For vacuum contact, a mask aligner pumps out the space between its wafer chuck and the photomask, down to −0.08 MPa. We need the ring seal that closes this space.

It sits in a groove in the chuck's top face, 109 mm inside and 121 mm outside diameter, 3 mm deep, in aluminium. Over 12 mm at the front, a relief for tweezers lowers the groove's inner edge by 0.8 mm. A 2 mm hole in the groove's floor brings nitrogen at 0.1 MPa. The wafer lies on the same face inside the ring and is 0.525 mm thick. The glass mask, 126.6 mm square, rests on the wafer.

With nitrogen on, the seal must rise to the mask. With it off, it must lie below the chuck's face, because in every other mode only the wafer may touch the mask. Ultraviolet light falls close by. Temperature is 18 to 24 °C. At 50 a year there is money only for a small, simple tool.

A solid ring cannot both lie below the face and reach the mask, so the seal is inflatable: a channel, open below, whose walls are glued into the groove. Nitrogen fills it from the hole and lifts the roof.

At rest it is 2.8 mm high, 0.2 mm below the chuck's face. To reach the mask the roof must rise 0.2 + 0.525 = 0.725 mm. It spans 4.2 mm between the walls, so it stretches by about 8/3 x (0.725/4.2)² = 8%, which silicone takes easily. Silicone also stands ultraviolet light. It must be soft, though. As a strip held at both edges, the roof needs 4/3 x E x (21.3 x 0.6 x 0.725³ + 32 x 0.6³ x 0.725)/4.2⁴ = 0.042 x E to reach the mask. At 50 Shore A (E about 2.5 MPa) that is 0.11 MPa, more than the nitrogen has. At 30 Shore A (about 1.1 MPa) it is 0.05 MPa, and the rest presses the roof on the mask. So the seal is moulded in silicone of 30 Shore A. The roof is 0.6 mm thick and the walls 0.8 mm, so the roof gives first. Diameters of 109.2 and 120.8 mm leave 0.1 mm to each side of the groove, which then supports the walls. At the tweezers' relief the groove's inner side is still 2.2 mm high, as high as the channel.

The open channel has no undercut and comes from a two-part mould. The mould parts at the walls' feet, so no flash lies on the sealing band.

The part in CadQuery (millimetres):

```python
"""Contact seal. A channel, open below, whose walls are glued into the chuck's groove.

z = 0 is the groove's floor, 3 mm below the chuck's face.
"""

import cadquery as cq

SEAL_D = (109.2, 120.8)
SEAL_WALL = 0.8
SEAL_ROOF = 0.6
SEAL_H = 2.8

(inner, outer), roof = SEAL_D, SEAL_H - SEAL_ROOF
near, far = inner + 2 * SEAL_WALL, outer - 2 * SEAL_WALL

channel = cq.Workplane("XY").circle(far / 2).circle(near / 2).extrude(roof)

result = (
    cq.Workplane("XY")
    .circle(outer / 2)
    .circle(inner / 2)
    .extrude(SEAL_H)
    .cut(channel)
    .edges("%CIRCLE")
    .filter(lambda e: e.Center().z > SEAL_H / 2)
    .fillet(0.5)
)
```
